Children snap 55 mm robot balls together at this 30 mm coupling face, which meets an identical one 23.05 mm from the ball's centre and parts at 80 N; 400,000 are needed a year. With heights from that centre, its lips lie at 10.2 mm radius with undersides at 23.3, clear neighbouring ribs of 1.85 mm radius centred at 9.8, and stand square to two hooks, 10.2 wide, which slide 0.7 inward on 1.2 mm feet above a board at 18.4, each against a 2.4 mm spring; four collar lugs span 14.4 at height 23. Three 1.85 mm contacts at 3.5 pitch lie at 45° to the hooks, and in their line two 1.7 mm screws enter from frame seats at 15.9, 11.8 out; a light ring of 13.825 mm bore radius, with six inward light pipes, is trapped at 21.4, and the 0.8 mm board has two 1.3 mm holes 8.5 out in line with the lips.

Each screw carries 40 N of the pull, and the load reaches it through narrow spokes in the floor, so the body is moulded in PA6-GF30. The floor is 1.2 mm thick. Under every lip and lug it has a window through which the core forms the underside, so the tool is a straight pull without slides.

Between its raised catches the face is hollowed as the ball's mirror image, so that the neighbour's catches nest in it. Notches of 2 mm radius in the lips take the neighbour's ribs and stop twist. The contact carrier is 12 mm across, cored beside the contacts, with a channel for each spring. Posts under the floor guide the hooks and stop them.

The rim steps in to 13.7 mm radius and traps the light ring; pockets clear its pipes. Two 1.2 mm studs pass through the board and are staked hot, which keeps hooks, springs, ring and board together as one unit.

The part in build123d (millimetres):

```python
"""Port body, drawn with its two studs already staked. For the mould, set staked to False: the studs are then straight, and the board goes on over them."""

import math
from build123d import *

LOW = (Align.CENTER, Align.CENTER, Align.MIN)
HIGH = (Align.CENTER, Align.CENTER, Align.MAX)
DRAFT = 1
SLIP, PORT_PLAY = 0.1, 0.125  # a side, where one moulding locates another: small seats, and the ports' rings
LEAD_IN = 0.3
BOARD_T = 0.8
SMALL_BOSS = 3.6
BALL_R = 27.5
PORT_R = 15
MATE = math.sqrt(BALL_R**2 - PORT_R**2)  # the plane in which two ports meet
FLOOR = 21
CARRIER_R, CARRIER_TOP = 6, 23
LUG_R, LUG_W, LUG_T = 7.2, 3.8, 1
LUG_WINDOW_R, LUG_WINDOW_W = 7.6, 4.4
LIP_R, LIP_UNDER, LIP_NOSE = 10.2, 23.3, 24.3
CATCH_R, CATCH_CORNER = 11.15, 1.2
CATCH_FLANK = [(20.9, 42.5), (23, 42), (24.3, 40.6), (25.2, 38.4)]  # height, half angle at CATCH_R
POCKET_IN, POCKET_OUT, POCKET_W = 9.4, 11.5, 11.6
NOTCH_AT, NOTCH_R = 9.85, 2
HOOK_IN = 8.8
HOOK_W = 10.2
RIB_AT = 9.8
RIB_R = 1.85
SLOT_R, SLOT_W, SLIT_FROM = 11.8, 12, 5.5
CATCH_BLEND, EDGE_BLEND, SLOT_CORNER = 0.3, 0.2, 0.3
PIN_ROW = -45
PIN_PITCH = 3.5
BARREL_D = 1.85
PORT_WALL = 1.2
FLOOR_UNDER = FLOOR - PORT_WALL
RIM_UNDER, SPIGOT_R = 21.4, 13.7  # the step that traps the light ring
PORT_SCREW_AT, PORT_BOSS_END, PORT_PILOT, PORT_PILOT_END = 11.8, 15.9, 1.45, 20.3  # two bosses in line with the pins
PORT_BOARD_TOP = 18.4
PORT_BOARD_UNDER = PORT_BOARD_TOP - BOARD_T
SHOULDER_AT, SHOULDER_T, SHOULDER_L = 12.5, 1, 2.8  # on the catch's side of each boss; on the hook's side the board lies on a post
STAKE_AT = 8.5
STAKE_POST = 1.7
STAKE_D = 1.2
STAKE_HEAD, STAKE_HEAD_H = 2.3, 0.5  # as they are staked hot
HOOK_TRAVEL, HOOK_PLAY = 0.7, 0.15
TAIL_FROM = 5.6
HEEL_T = 0.9
HEEL_W = 6.2
TOE_W = 5
SPRING_D = 2.4
SPRING_X = 0.7
SPRING_SEAT = 1.9
CARRIER_END = 18.9
SPRING_RAMP = 0.4
CORE_AT, CORE_L, CORE_W = (3.8, 1), 3.6, 1.7  # keeps the pin carrier's walls even
RING_SKIRT_END = 19.4
RING_BORE = SPIGOT_R + PORT_PLAY
LEDS = [(r, angle + turn) for turn in (0, 180) for r, angle in ((13.1, -21), (13.1, 35), (9.9, 90))]  # radius, angle from the pins' row
PIPE_W, PIPE_T, PIPE_MIRROR = 2, 1, 0.7  # a light pipe over each LED: its slanted end mirrors the light into the skirt
PIPE_UNDER, PIPE_KNEE, PIPE_TOP = 18.95, 11.2, 20.7


def ball_at(r):
    """Height of the ball's face at r from a port's axis."""
    return math.sqrt(BALL_R**2 - r**2)


def polar(r, angle):
    return r * math.cos(math.radians(angle)), r * math.sin(math.radians(angle))


def lean(height, angle=DRAFT):
    """What a drafted wall gains over its height."""
    return height * math.tan(math.radians(angle))


def flipped(points):
    return [(y, -z) for y, z in points]


def light_pipe(led_r, play=0):
    """Along x, from over an LED into the ring's skirt; with play, its pocket in the port body."""
    start, back, top = led_r - PIPE_MIRROR - play, PIPE_UNDER + PIPE_T + play / 2, PIPE_TOP + play / 2
    knee = [(PIPE_KNEE, back)] if led_r < PIPE_KNEE else []
    with BuildPart() as pipe:
        with BuildSketch(Plane.XZ):
            Polygon((start, PIPE_UNDER), (max(led_r + PIPE_MIRROR, PIPE_KNEE), PIPE_UNDER), (RING_BORE + LEAD_IN, RING_SKIRT_END), (RING_BORE + LEAD_IN, top),
                    (RING_BORE - SLIP, top), *knee, (led_r - play, back), (start, back - PIPE_MIRROR), align=None)
        extrude(amount=PIPE_W / 2 + play, both=True)
    return pipe.part


def port_catch():
    """One raised quadrant. It carries the ball's face on, and its flanks round off toward the lip."""
    with BuildPart() as flanks:
        for height, angle in CATCH_FLANK:
            tip, knee = Vector(polar(PORT_R, 45)), Vector(polar(CATCH_R, angle))
            inner, outer = knee + (knee - tip) * 0.6, tip + (tip - knee) * 0.3
            with BuildSketch(Plane.XY.offset(height)) as plan:
                half = [(inner.X, inner.Y), (outer.X, outer.Y), (PORT_R + 2, outer.Y)]
                Polygon(*flipped(half), *reversed(half), align=None)
                with Locations(Rot(0, 0, 180)):
                    Circle(LIP_R + lean(height - LIP_UNDER), mode=Mode.SUBTRACT)
                fillet(plan.vertices().group_by(Axis.X)[0], CATCH_CORNER)
        loft()
    with BuildPart() as catch:
        with BuildSketch(Plane.XZ.rotated((0, 0, -60))):
            with BuildLine():
                nose = 2 * Vector(LIP_R, LIP_NOSE) - Vector(CATCH_R, ball_at(CATCH_R))
                Polyline((CATCH_R, ball_at(CATCH_R)), nose, (nose.X, FLOOR), (SPIGOT_R, FLOOR), (SPIGOT_R, RIM_UNDER), (PORT_R, RIM_UNDER), (PORT_R, MATE))
                RadiusArc((PORT_R, MATE), (CATCH_R, ball_at(CATCH_R)), -BALL_R)
            make_face()
        revolve(axis=Axis.Z, revolution_arc=120)
        add(flanks.part, mode=Mode.INTERSECT)
        fillet(catch.faces().filter_by(GeomType.SPHERE)[0].edges().filter_by_position(Axis.Z, MATE + 0.1, BALL_R), CATCH_BLEND)
    return catch.part


def hook_ways():
    """The room under the carrier for one hook's spring and heel. A ramp at the seat squeezes the spring as it is pushed in."""
    inner_stop = TAIL_FROM - HOOK_TRAVEL
    with BuildPart() as ways:
        for x, width, y_from, y_to, top in ((SPRING_X, SPRING_D + 2 * SLIP, SPRING_SEAT, inner_stop, FLOOR), (0, LUG_WINDOW_W, inner_stop, HOOK_IN, FLOOR),
                                            (0, HEEL_W + 2 * HOOK_PLAY, inner_stop, TAIL_FROM + HEEL_T, FLOOR_UNDER),
                                            (0, HEEL_W + 2 * HOOK_PLAY, SPRING_SEAT, inner_stop, CARRIER_END)):
            with Locations((x, (y_from + y_to) / 2, PORT_BOARD_TOP)):
                Box(width, y_to - y_from, top - PORT_BOARD_TOP, align=LOW)
        with BuildSketch(Plane.YZ.offset(SPRING_X)):
            Polygon((SPRING_SEAT - SPRING_RAMP, CARRIER_END), (SPRING_SEAT, CARRIER_END), (SPRING_SEAT, CARRIER_END + SPRING_RAMP), align=None)
        extrude(amount=SPRING_D / 2 + SLIP, both=True)
    return ways.part


def stake(staked):
    """A post under the port's floor and its stud, with the head formed or, as moulded, with that head's volume as more length."""
    with BuildPart() as head:
        Cylinder(STAKE_HEAD / 2, STAKE_HEAD_H, align=HIGH)
        fillet(head.edges().group_by(Axis.Z)[0], STAKE_HEAD_H - SLIP)
    proud = 0 if staked else head.part.volume / (math.pi * STAKE_D**2 / 4)
    with BuildPart() as post:
        with Locations((0, 0, PORT_BOARD_TOP)):
            Cylinder(STAKE_POST / 2, FLOOR_UNDER - PORT_BOARD_TOP, align=LOW)
            Cylinder(STAKE_D / 2, BOARD_T + proud, align=HIGH)
        if staked:
            with Locations((0, 0, PORT_BOARD_UNDER)):
                add(head.part)
        else:
            chamfer(post.edges().group_by(Axis.Z)[0], 0.2)
    return post.part


def carrier_head():
    """The top of the pin carrier with its four lugs."""
    with BuildPart() as head:
        with BuildSketch(Plane.XY.offset(CARRIER_TOP)) as plan:
            with PolarLocations(0, 2, 0, 180):
                Rectangle(2 * PORT_R, LUG_W)
            Circle(LUG_R, mode=Mode.INTERSECT)
            Circle(CARRIER_R)
            fillet([v for v in plan.vertices() if math.hypot(v.X, v.Y) > CARRIER_R + 0.1 and min(abs(v.X), abs(v.Y)) > 1], 0.4)
        extrude(amount=-LUG_T)
        fillet(head.edges().group_by(Axis.Z)[-1], 0.15)
    return head.part


staked = True

dish_r = math.sqrt(BALL_R**2 - (2 * MATE - FLOOR) ** 2)
carrier_in, carrier_under = CARRIER_R - PORT_WALL, CARRIER_TOP - PORT_WALL
ledge_r = HOOK_IN - HOOK_TRAVEL - SLIP
catch, ways, head, stud = port_catch(), hook_ways(), carrier_head(), stake(staked)
pockets = [Rot(0, 0, angle + PIN_ROW) * light_pipe(r, SLIP) for r, angle in LEDS]
with BuildPart() as port:
    # the dish is the ball's mirror image: the neighbour's catches nest in it
    with BuildSketch(Plane.XZ):
        with BuildLine():
            Polyline((dish_r, FLOOR), (CARRIER_R, FLOOR), (CARRIER_R, CARRIER_TOP - LUG_T), (0, CARRIER_TOP - LUG_T), (0, CARRIER_END), (carrier_in, CARRIER_END),
                     (carrier_in, PORT_BOARD_TOP), (CARRIER_R - lean(FLOOR_UNDER - PORT_BOARD_TOP), PORT_BOARD_TOP), (CARRIER_R, FLOOR_UNDER),
                     (SPIGOT_R, FLOOR_UNDER), (SPIGOT_R, RIM_UNDER), (PORT_R, RIM_UNDER), (PORT_R, MATE))
            RadiusArc((PORT_R, MATE), (dish_r, FLOOR), BALL_R)
        make_face()
    revolve(axis=Axis.Z)
    with PolarLocations(0, 2):
        add(catch)

    # pockets under the lips, and a notch in each lip
    with BuildSketch(Plane.XY.offset(FLOOR_UNDER)):
        Circle(POCKET_OUT)
        Circle(POCKET_IN, mode=Mode.SUBTRACT)
        Rectangle(2 * PORT_R, POCKET_W, mode=Mode.INTERSECT)
    extrude(amount=LIP_UNDER - FLOOR_UNDER, taper=DRAFT, mode=Mode.SUBTRACT)
    with BuildSketch(Plane.XY.offset(BALL_R)):
        with PolarLocations(NOTCH_AT, 2):
            Circle(NOTCH_R + lean(BALL_R - LIP_UNDER))
        Circle(POCKET_IN, mode=Mode.SUBTRACT)
    extrude(amount=FLOOR_UNDER - BALL_R, taper=DRAFT, mode=Mode.SUBTRACT)
    fillet(port.edges(Select.NEW).filter_by_position(Axis.Z, LIP_NOSE + 0.1, BALL_R), EDGE_BLEND)

    # a window for each hook, with two posts under the floor that guide its tail and stop its heel, and two that guide its toe
    with BuildSketch(Plane.XY.offset(FLOOR_UNDER)) as windows:
        Circle(SLOT_R)
        Rectangle(SLOT_W, 2 * PORT_R, mode=Mode.INTERSECT)
        Rectangle(2 * PORT_R, 2 * SLIT_FROM, mode=Mode.SUBTRACT)
        with PolarLocations(RIB_AT + 0.3, 2, 90):
            Circle(RIB_R + 0.25)
        with BuildSketch(mode=Mode.SUBTRACT):
            Circle(ledge_r)
            Rectangle(HOOK_W, 2 * PORT_R, mode=Mode.INTERSECT)
        fillet([corner for corner in windows.vertices() if abs(corner.X) > SLOT_W / 2 - 0.01], SLOT_CORNER)
    extrude(amount=MATE - FLOOR_UNDER, taper=-DRAFT, mode=Mode.SUBTRACT)
    with BuildSketch(Plane.XY.offset(FLOOR_UNDER)):
        Circle(ledge_r)
        Rectangle(HEEL_W + 2 * HOOK_PLAY + 2, 2 * PORT_R, mode=Mode.INTERSECT)
        Circle(CARRIER_R - 0.5, mode=Mode.SUBTRACT)
        with BuildSketch():
            Circle(SPIGOT_R - 0.2)
            Circle(SLOT_R, mode=Mode.SUBTRACT)
            Rectangle(TOE_W + 2 * HOOK_PLAY + 2, 2 * PORT_R, mode=Mode.INTERSECT)
            Rectangle(TOE_W + 2 * HOOK_PLAY, 2 * PORT_R, mode=Mode.SUBTRACT)
    extrude(amount=PORT_BOARD_TOP - FLOOR_UNDER, taper=DRAFT)

    # the carrier is cored beside the pins, and has a channel for each spring
    with BuildSketch(Plane.XY.offset(CARRIER_END)):
        with PolarLocations(0, 2):
            with Locations(CORE_AT):
                SlotOverall(CORE_L, CORE_W, rotation=90)
    extrude(amount=carrier_under - CARRIER_END, taper=DRAFT, mode=Mode.SUBTRACT)
    with PolarLocations(0, 2):
        add(ways, mode=Mode.SUBTRACT)

    # four lugs on the pin carrier, each over a window
    with BuildSketch(Plane.XY.offset(FLOOR_UNDER)):
        with PolarLocations(0, 2, 0, 180):
            Rectangle(2 * PORT_R, LUG_WINDOW_W)
        Circle(LUG_WINDOW_R, mode=Mode.INTERSECT)
        Circle(CARRIER_R, mode=Mode.SUBTRACT)
    extrude(amount=PORT_WALL, mode=Mode.SUBTRACT)
    add(head)

    # pin guides, screw bosses and the shoulders that the board lies on
    with BuildSketch(Plane.XY.offset(CARRIER_TOP)):
        with Locations(*[polar(k * PIN_PITCH, PIN_ROW) for k in (-1, 0, 1)]):
            Circle(BARREL_D / 2 + SLIP)
    extrude(amount=CARRIER_END - CARRIER_TOP, taper=-DRAFT * 0.6, mode=Mode.SUBTRACT)
    with BuildSketch(Plane.XY.offset(FLOOR_UNDER)):
        with PolarLocations(PORT_SCREW_AT, 2, PIN_ROW):
            Circle(SMALL_BOSS / 2)
    extrude(amount=PORT_BOSS_END - FLOOR_UNDER, taper=DRAFT * 0.6)
    chamfer(port.edges().group_by(Axis.Z)[0], 0.2)
    with BuildSketch(Plane.XY.offset(FLOOR_UNDER)):
        with PolarLocations(SHOULDER_AT, 2, PIN_ROW):
            Rectangle(SHOULDER_T, SHOULDER_L, align=(Align.CENTER, Align.MIN))
    extrude(amount=PORT_BOARD_TOP - FLOOR_UNDER)
    with BuildSketch(Plane.XY.offset(PORT_BOSS_END)):
        with PolarLocations(PORT_SCREW_AT, 2, PIN_ROW):
            Circle(PORT_PILOT / 2)
    extrude(amount=PORT_PILOT_END - PORT_BOSS_END, taper=DRAFT * 0.6, mode=Mode.SUBTRACT)

    # pockets for the light pipes, and the two studs that make port, hooks, springs, ring and board one unit
    add(pockets, mode=Mode.SUBTRACT)
    with PolarLocations(STAKE_AT, 2):
        add(stud)

result = port.part
```
